Design the rear cover of an indoor figure's left thigh, a rounded muscle shape that carries only its own weight and the odd bump. With z from the sole, y backward and x outward from the leg's axis, it mounts on a 40 mm square tube with 5 mm walls, tapped M3 at y = 20, z = 550 and 720; a flange closes the space above z = 762, 6 mm straps lie on the tube's sides up to z = 532, the front cover ends at y = -7, and side covers on 9.5 mm posts at y = 0, z = 596 and 700 leave 58 mm free inboard, and outboard 41 mm at z = 520 growing to 50 mm at z = 630. Yearly need: five.

The tube gives two fixing points in line, and everything else is free form, so this is a thin printed shell on two posts. PA12 powder needs no mould at five a year and prints the posts in one with the wall.

The wall is 2.5 mm. Its outside reaches 56 mm inboard, 43 mm outboard and about 62 mm back, within the side covers. The front edge at y = 7 clears their posts by about 2 mm, and the top edge at z = 760 stays 2 mm under the flange. At the lower end, z = 498, the inside passes the knee straps with about 4 mm to spare. Further back the lower edge rises to z = 524.

The posts are 9.5 mm outside and 6.4 mm inside, with a 3 mm floor on the tube. M3 x 8 button screws go in from behind and use the full 5 mm of tube wall.

The part in build123d (millimetres):

```python
"""Left hamstring shell."""

import math
from functools import cache
from build123d import *

X, Y, Z = Vector(1, 0, 0), Vector(0, 1, 0), Vector(0, 0, 1)
WALL = 2.5  # printed plates
CLEAR = {2: 2.4, 2.5: 2.9, 3: 3.4, 4: 4.5, 5: 5.5, 6: 6.6, 8: 9, 10: 11}


def at(point, way=Z, across=None):
    """A place on a face: its z looks out of the material along way, its x along across."""
    way = Vector(way).normalized()
    across = across or (Y if abs(way.X) > 0.9 else X)
    return Plane(point, x_dir=across - way * across.dot(way), z_dir=way).location


def outline(points, radius=0):
    """A face through corners (u, v) or (u, v, radius)."""
    corners, edges, ends = [Vector(p[0], p[1]) for p in points], [], []
    for k, corner in enumerate(corners):
        r = points[k][2] if len(points[k]) > 2 else radius
        back, on = (corners[k - 1] - corner).normalized(), (corners[(k + 1) % len(corners)] - corner).normalized()
        half = math.acos(max(-1, min(1, back.dot(on)))) / 2
        run = r / math.tan(half)
        ends.append((corner + back * run, corner + on * run))
        if run > 1e-6:
            edges.append(Edge.make_three_point_arc(ends[k][0], corner + (back + on).normalized() * (r / math.sin(half) - r), ends[k][1]))
    edges += [Edge.make_line(a[1], b[0]) for a, b in zip(ends, ends[1:] + ends[:1]) if (a[1] - b[0]).length > 1e-6]
    return Face(Wire(edges))


def prism(axis, points, start, end, radius=0):
    """An outline drawn along an axis. Its corners are (y, z) along X, (x, z) along Y and (x, y) along Z."""
    plane = Plane.YZ if axis == X else Plane.XZ if axis == Y else Plane.XY
    return Solid.extrude((plane * outline(points, radius)).translate(axis * start), axis * (end - start))


def turned(points, place=Location()):
    """A profile of (radius, z) turned about the z of a place."""
    return place * Solid.revolve(Plane.XZ * outline(points), 360, Axis.Z)


def rod(place, d, start, end):
    """A cylinder along the z of a place."""
    return place * Pos(0, 0, min(start, end)) * Solid.make_cylinder(d / 2, abs(end - start))


def cut(*shapes):
    add(shapes, mode=Mode.SUBTRACT)


def keep(shape):
    add(shape, mode=Mode.INTERSECT)


def between(rows, z):
    """The row at z, on curves that pass through the given rows and never overshoot them."""
    k = max(0, min(len(rows) - 2, sum(row[0] <= z for row in rows) - 1))
    step = rows[k + 1][0] - rows[k][0]
    t = (z - rows[k][0]) / step

    def slope(j, i):
        rates = [(rows[m + 1][i] - rows[m][i]) / (rows[m + 1][0] - rows[m][0]) for m in (j - 1, j) if 0 <= m < len(rows) - 1]
        p, q = rates[0], rates[-1]
        return 2 * p * q / (p + q) if p * q > 0 else 0

    return [(1 + 2 * t) * (1 - t) ** 2 * rows[k][i] + t * (1 - t) ** 2 * step * slope(k, i) + t * t * (3 - 2 * t) * rows[k + 1][i] + t * t * (t - 1) * step * slope(k + 1, i)
            for i in range(1, len(rows[0]))]


def limits(rows, z, inset):
    """The row at z, drawn in all round."""
    *sides, n = between(rows, z)
    below, above = between(rows, z - 0.5), between(rows, z + 0.5)
    return *[v + way * inset * min(math.hypot(1, b - a), 3) for v, way, a, b in zip(sides, (1, -1, 1, -1), below, above)], n


def section(rows, z, inset=0, relief=None, count=20, crowd=0):
    """The outline at z through rows (z, x0, x1, y0, y1, n); n is 2 for an ellipse and 4 for a full section."""
    x0, x1, y0, y1, n = limits(rows, z, inset)
    points = []
    for k in range(count):
        t = 2 * math.pi * k / count
        t += crowd * math.sin(t)
        u, v = math.sin(t), math.cos(t)
        r = (abs(u) ** n + abs(v) ** n) ** (-1 / n)
        x, y = (x0 + x1) / 2 + (x1 - x0) / 2 * r * u, (y0 + y1) / 2 + (y1 - y0) / 2 * r * v
        points.append(Vector(x, relief(x, y, z) if relief and v < 0 else y, z))
    return Wire([Edge.make_spline(points, periodic=True, parameters=list(range(count + 1)))])


@cache
def body(rows, inset=0, relief=None, count=20, steps=12):
    """A smooth solid through rows. With an inset it is the room inside, which runs out at both ends."""
    low, high = rows[0][0] - 0.2 * inset, rows[-1][0] + 0.2 * inset
    return Solid.make_loft([section(rows, low + (high - low) * k / steps, inset, relief, count) for k in range(steps + 1)])


POST_D, POST_BORE, POST_FLOOR, POST_REACH = 9.5, 6.4, 3, 130


def plate(outer, room, trim, posts=(), windows=(), webs=(), post_d=POST_D):
    """A printed plate: the wall between two bodies inside a trim, on hollow posts for M3 button screws. Webs stand in the room behind it."""
    r, bore = CLEAR[3] / 2, POST_BORE / 2
    with BuildPart() as shell:
        add(outer)
        keep(trim)
        cut(room.cut(*[rod(post, post_d, 0, POST_REACH) for post in posts], *webs) if posts or webs else room)
        for opening in (*windows, *[turned([(0, -1), (r, -1), (r, POST_FLOOR), (bore, POST_FLOOR), (bore, POST_REACH), (0, POST_REACH)], post) for post in posts]):
            cut(opening)
    return shell.part


TUBE = 40


def back_posts(*heights):
    return [at((0, TUBE / 2, z), Y) for z in heights]


HAMSTRING_POSTS = back_posts(550, 720)
THIGH = ((496, -36, 33, -40, 40, 3.6), (540, -46, 38, -46, 46, 3.2), (620, -56, 42, -52, 56, 3), (700, -56, 43, -53, 62, 3), (762, -42, 43, -52, 60, 3))


@cache
def make_left_hamstring_shell():
    trim = prism(X, [(7, 498), (24, 498), (40, 524, 20), (80, 524), (80, 760), (7, 760)], -70, 70)
    return plate(body(THIGH), body(THIGH, WALL), trim, HAMSTRING_POSTS)


result = make_left_hamstring_shell()
```
